Where a lamp's tubular arm leaves its walnut base, a visible piece must locate the arm, stop it turning and take the clamping force. Measure from the base's front face.
- The arm is an M10 × 1 threaded tube, and its thread ends 3.5 in front of the face.
- The base has a 12 mm hole through wood 7 thick.
- Behind the wood lies a steel washer, 30 across with a 10.5 bore, pulled forward by a nut on the tube.
- The joint must stay tight when the wood shrinks.
- A bag on the lamp bends the joint with about 3.7 N m, and a sideways push tries to twist the arm in the base.
- Dry room. 2,000 a year.

Wood alone cannot keep a nut tight, so the clamping force has to end on metal. I give the collar a spigot 6.9 long in the 7 mm hole. The nut squeezes the wood by 0.1, and then the washer seats on brass.

The spigot has to press into the 12 hole and bite against twisting. A plain one 12.05 across would enter the wood by only 0.025 a side, less than a drilled hole in walnut varies. So it has a straight knurl of 0.5 pitch, 12.4 across the crests and 12 across the roots, for a bite of 0.2 a side. Its wall is only 1 mm, but the wood surrounds it and the nut loads it endwise. The 0.4 lead-in chamfer leaves a narrow ring under the washer, so the nut's torque should be limited.

In front is a flange 15 across and 3.5 thick, which covers the tube's thread and has a 1.5 radius on its edge. It bears on a rim only 1.3 wide outside the knurl's crests, a small area for the bending load that a test should confirm. The piece is turned from free-cutting brass, threaded right through and lacquered. It is screwed on the tube with high-strength thread locker, as otherwise the arm could still turn in the thread. The model still has a plain 10 mm bore in place of the thread.

CAD program (FreeCAD, mm):

```python
"""Collar. Its knurled spigot bites in the wood and keeps the arm from turning."""

import FreeCAD as App
import Part
from FreeCAD import Vector

PLATE_T = 30
POCKET_DEPTH = 23
ARM_HOLE = 12
TUBE_D = 10
COLLAR_D, COLLAR_T, COLLAR_EDGE = 15, 3.5, 1.5
SPIGOT_D, SPIGOT_L = ARM_HOLE + 0.4, PLATE_T - POCKET_DEPTH - 0.1  # the nut squeezes the wood, then seats the washer on it
KNURL_DEPTH, KNURL_TEETH = 0.2, 78  # 0.5 pitch; SPIGOT_D is across the crests, and the roots are as wide as the hole
BREAK = 0.4

collar = Part.makeCylinder(COLLAR_D / 2, COLLAR_T)
top_edges = [e for e in collar.Edges if e.CenterOfMass.z > COLLAR_T - 0.01]
collar = collar.makeFillet(COLLAR_EDGE, top_edges)

spigot = Part.makeCylinder(SPIGOT_D / 2, SPIGOT_L, Vector(0, 0, -SPIGOT_L))
end_edges = [e for e in spigot.Edges if e.CenterOfMass.z < -SPIGOT_L + 0.01]
spigot = spigot.makeChamfer(BREAK, end_edges)

r = SPIGOT_D / 2
profile = Part.makePolygon([
    Vector(r - KNURL_DEPTH, 0, -SPIGOT_L),  # a corner points inwards and cuts a 90 degree groove
    Vector(r, -KNURL_DEPTH, -SPIGOT_L),
    Vector(r + KNURL_DEPTH, 0, -SPIGOT_L),
    Vector(r, KNURL_DEPTH, -SPIGOT_L),
    Vector(r - KNURL_DEPTH, 0, -SPIGOT_L),
])
groove = Part.Face(profile).extrude(Vector(0, 0, SPIGOT_L))
spigot = spigot.cut([
    groove.rotated(Vector(0, 0, 0), Vector(0, 0, 1), i * 360 / KNURL_TEETH)
    for i in range(KNURL_TEETH)
])

bore = Part.makeCylinder(TUBE_D / 2, SPIGOT_L + COLLAR_T, Vector(0, 0, -SPIGOT_L))
collar = collar.fuse(spigot).cut(bore).removeSplitter()

result = collar
Part.show(result)
```
